Steel girders lie on two trestles while a robot welds them. This part is a trestle's top, the surface on which the girder is set down by crane.

From the trestle's middle:
- Below it stands an upright web, 10 thick and 1,562 long, along the trestle's centreline. Upright plates close both ends of the web, and stand past the top or level with it.
- The girder lies across the trestle on two edges, each 16 wide and 694 apart.
- It weighs 810 kg and may lie well off-centre on the two trestles, so an edge brings up to 3.1 kN. Allow double for a rough set-down, anywhere across the top.
- The crane driver needs at least 150 mm to aim at along the girder.
- Hot spatter and grinding sparks fall on it daily.
- 300 a year.

The top has to spread a narrow edge load into a single web and take knocks from a crane. I use 12 mm S235 plate, laser-cut to 200 × 1,562 and welded to the web. It has no holes and no bends, so spatter can be scraped off.

A width of 200 gives the driver more than the 150 asked for. It leaves 95 mm standing out on each side of the web, so the bad case is a girder that touches only the outer edge. Then 6.2 kN acts at 95 mm. Spread at 45° over about 200 mm of plate, it gives 6,200 × 95 / (200 × 12² / 6) = 123 MPa, about half of mild steel's yield.

The length equals the web's, so the end plates fit flat against both.

The part in build123d (millimetres):

```python
"""Trestle flange."""

import math
from itertools import groupby
from typing import NamedTuple
from build123d import *

STOCK = 3  # on the machined faces of castings
LEAD = 0.6  # chamfer at a seat's mouth
X, Y, Z = Vector(1, 0, 0), Vector(0, 1, 0), Vector(0, 0, 1)
CUT = Mode.SUBTRACT
PITCH = {3: 0.5, 4: 0.7, 5: 0.8, 6: 1, 8: 1.25, 10: 1.5, 12: 1.75, 16: 2}


def aim(at, z, x=None):
    """A place at a point, with its Z along z."""
    z = Vector(z)
    return Location(Plane(at, x_dir=x or (X if abs(z.X) < 0.9 else Y), z_dir=z))


class Bore(NamedTuple):
    """A hole from its mouth into the metal. kind: drill, tap, sink (flat bottom), ream, seat (milled to a fit), pocket or face (milled), back (milled from behind, through the cored hole); cored: the size of the hole that is there before."""
    at: Vector
    way: Vector
    d: float
    depth: float
    kind: str = "drill"
    through: bool = True
    cored: float = 0


class Flat(NamedTuple):
    """A milled face about its middle: long along 'along', wide across, with the stock above it taken away."""
    at: Vector
    up: Vector
    along: Vector
    long: float
    wide: float
    stock: float = 2 * STOCK + 2


class Window(NamedTuple):
    """A milled pocket with round corners, from the middle of its mouth into the metal."""
    at: Vector
    way: Vector
    along: Vector
    long: float
    wide: float
    depth: float
    r: float


def machine(*groups):
    """Cuts milled faces and holes from the piece that is being built. A seat has a lead-in; a blind thread has its core hole drilled three pitches deeper."""
    features = [h for group in groups for h in group]
    for _, alike in groupby(features, lambda h: h if not isinstance(h, Bore) or h.kind in ("seat", "pocket") else (h.kind, h.d, tuple(h.way))):
        tools = []
        for h in alike:
            if isinstance(h, Flat):
                tools.append(aim(h.at, h.up, h.along) * Solid.make_box(h.long, h.wide, h.stock, Plane((-h.long / 2, -h.wide / 2, 0))))
                continue
            if isinstance(h, Window):
                tools.append(aim(h.at, h.way, h.along) * Solid.extrude(outline(oblong(-h.long / 2, h.long / 2, -h.wide / 2, h.wide / 2, h.r)), Z * h.depth))
                continue
            r, steps = h.d / 2, []
            if h.kind == "tap" and not h.through:
                steps = [(r - PITCH[h.d] / 2, h.depth), (r - PITCH[h.d] / 2, h.depth + 3 * PITCH[h.d])]
            mouth = [(r + LEAD, 0), (r, LEAD)] if h.kind == "seat" else [(r, 0)]
            tools.append(aim(h.at, h.way) * spun([(0, 0), *mouth, (r, h.depth), *steps, (0, steps[-1][1] if steps else h.depth)]))
        add(tools, mode=CUT)


def outline(points, plane=Plane.XY):
    """A face through corners (u, v) or (u, v, radius)."""
    corners, edges = [], []
    for before, here, after in zip(points[-1:] + points[:-1], points, points[1:] + points[:1]):
        p = Vector(*here[:2])
        if len(here) < 3 or not here[2]:
            corners.append((p, None, p))
            continue
        a, b = (Vector(*before[:2]) - p).normalized(), (Vector(*after[:2]) - p).normalized()
        half = math.acos(a.dot(b)) / 2
        reach = here[2] / math.tan(half)
        corners.append((p + a * reach, p + (a + b).normalized() * (here[2] / math.sin(half) - here[2]), p + b * reach))
    for (start, middle, end), following in zip(corners, corners[1:] + corners[:1]):
        if middle is not None:
            edges.append(Edge.make_three_point_arc(start, middle, end))
        if (following[0] - end).length > 1e-6:
            edges.append(Edge.make_line(end, following[0]))
    return plane * Face(Wire(edges))


def oblong(u0, u1, v0, v1, r=0):
    return [(u0, v0, r), (u1, v0, r), (u1, v1, r), (u0, v1, r)]


def spun(profile):
    """A solid of revolution about Z from corners (radius, z) or (radius, z, fillet)."""
    return Solid.revolve(outline(profile, Plane.XZ), 360, Axis.Z)


def prism(points, plane, start, end, mode=Mode.ADD):
    face = points if isinstance(points, Face) else outline(points)
    extrude(plane.offset(start) * face, end - start, dir=plane.z_dir, mode=mode)


def plate(edge, t, *holes):
    """A flat piece on z = 0."""
    with BuildPart() as part:
        prism(edge, Plane.XY, 0, t)
        machine(*holes)
    return part.part


TRESTLE_L = 1562
TRESTLE_W = 200
TRESTLE_FLANGE = 12


def make_trestle_flange(*holes):
    return plate(oblong(-TRESTLE_W / 2, TRESTLE_W / 2, -TRESTLE_L / 2, TRESTLE_L / 2), TRESTLE_FLANGE, *holes)


result = make_trestle_flange()
```
